A 100 W servo motor needs a pinion for the forearm drive of a welding robot. Yearly need: 1,000.

All lengths are from the motor's mounting face. The motor's pilot stands out 2.5 mm. Its shaft is 8 mm in diameter and 22 mm long, with a flat 3.5 mm from the axis that starts at 3 mm. The motor sits on a 10 mm plate, in a 30 mm hole. Beyond it the pinion drives a 104-tooth wheel of module 0.8, whose teeth lie from 15 to 24 mm and whose axis is 48.8 mm away.

Peak torque is 1 N m, reversing, at up to 5,200 rpm. The pinion runs in grease. It must not shift or rock on the shaft, and has to be in place before the motor goes in.

The axes and the wheel call for 18 teeth: 2 × 48.8 / 0.8 − 104. They are 16 mm over the tips, and the root leaves 2.2 mm of wall round the shaft. I make the teeth 10 mm long, from 14.5 to 24.5 mm, so they overlap the wheel by half a millimetre at each end.

The pinion is 16MnCr5, turned and hobbed, with hardened teeth and a ground bore. A 12.2 mm neck behind the teeth is just below the root, so the hob runs out freely. Behind it a 14.4 mm hub lies inside the plate's hole and ends 0.5 mm off the motor's pilot.

A keyway would cut deep into so thin a wall. The 8.02 mm bore is bonded to the shaft instead. Over about 395 mm² of contact, 1 N m asks only 0.6 MPa of the bond. An M3 set screw through the hub, at 6 mm, bears on the flat and holds the pinion in place while the bond cures.

The model, in FreeCAD:

```python
"""J4 pinion, for the forearm drive. Z runs out along the motor's shaft; the motor's mounting face lies at Z = 55."""

import math
import FreeCAD as App
import Part
from FreeCAD import Vector


def polar(radius, angle, z=0):
    return Vector(radius * math.cos(math.radians(angle)), radius * math.sin(math.radians(angle)), z)


SERVO_SHAFT = 8
J4_PINION = (0.8, 18, 0.03)  # module, teeth, backlash


def cylinder(d, start, end):
    return Part.makeCylinder(d / 2, end - start, Vector(0, 0, start))


def teeth(gear, z):
    """Involute teeth of 20 degrees, the first on +X."""
    module, count, backlash = gear
    pitch = module * count / 2
    base, top, root = pitch * math.cos(math.radians(20)), pitch + module, pitch - 1.25 * module

    def involute(radius):
        angle = math.acos(min(base / radius, 1))
        return math.tan(angle) - angle

    def flank(radius, middle, side):
        half = (math.pi * module / 2 - backlash) / (2 * pitch) + involute(pitch) - involute(radius)
        return polar(radius, middle + side * math.degrees(half), z)

    step, edges = 360 / count, []
    radii = [base, base + 0.4 * (top - base), top]
    for k in range(count):
        a = k * step
        rising = [flank(r, a, -1) for r in radii]
        falling = [flank(r, a, 1) for r in reversed(radii)]
        foot, end, following = flank(root, a, -1), flank(root, a, 1), flank(root, a + step, -1)
        edges += [
            Part.LineSegment(foot, rising[0]).toShape(),
            Part.Arc(*rising).toShape(),
            Part.Arc(rising[-1], polar(top, a, z), falling[0]).toShape(),
            Part.Arc(*falling).toShape(),
            Part.LineSegment(falling[-1], end).toShape(),
            Part.Arc(end, polar(root, a + step / 2, z), following).toShape(),
        ]
    return Part.Face(Part.Wire(edges))


PINION_TEETH, PINION_SCREW = (69.5, 79.5), 61
PINION_BORE = SERVO_SHAFT + 0.02  # bonded with retaining compound, which holds 28 N m; the set screw on the flat places it
PINION_HUB = (14.4, 58, 64)
HOB_RELIEF = (12.2, 64, PINION_TEETH[0])

toothed = teeth(J4_PINION, PINION_TEETH[0]).extrude(Vector(0, 0, PINION_TEETH[1] - PINION_TEETH[0]))
gear = cylinder(*PINION_HUB).multiFuse([cylinder(*HOB_RELIEF), toothed]).removeSplitter()

# Shaft bore, with a lead-in at the motor's end
gear = gear.cut(cylinder(PINION_BORE, 58, PINION_TEETH[1]))
gear = gear.cut(Part.makeCone((SERVO_SHAFT + 0.6) / 2, PINION_BORE / 2, 0.3, Vector(0, 0, 58)))

# Set screw
gear = gear.cut(Part.makeCylinder(3 / 2, 8, Vector(0, 0, PINION_SCREW), Vector(1, 0, 0)))

result = gear
Part.show(result)
```
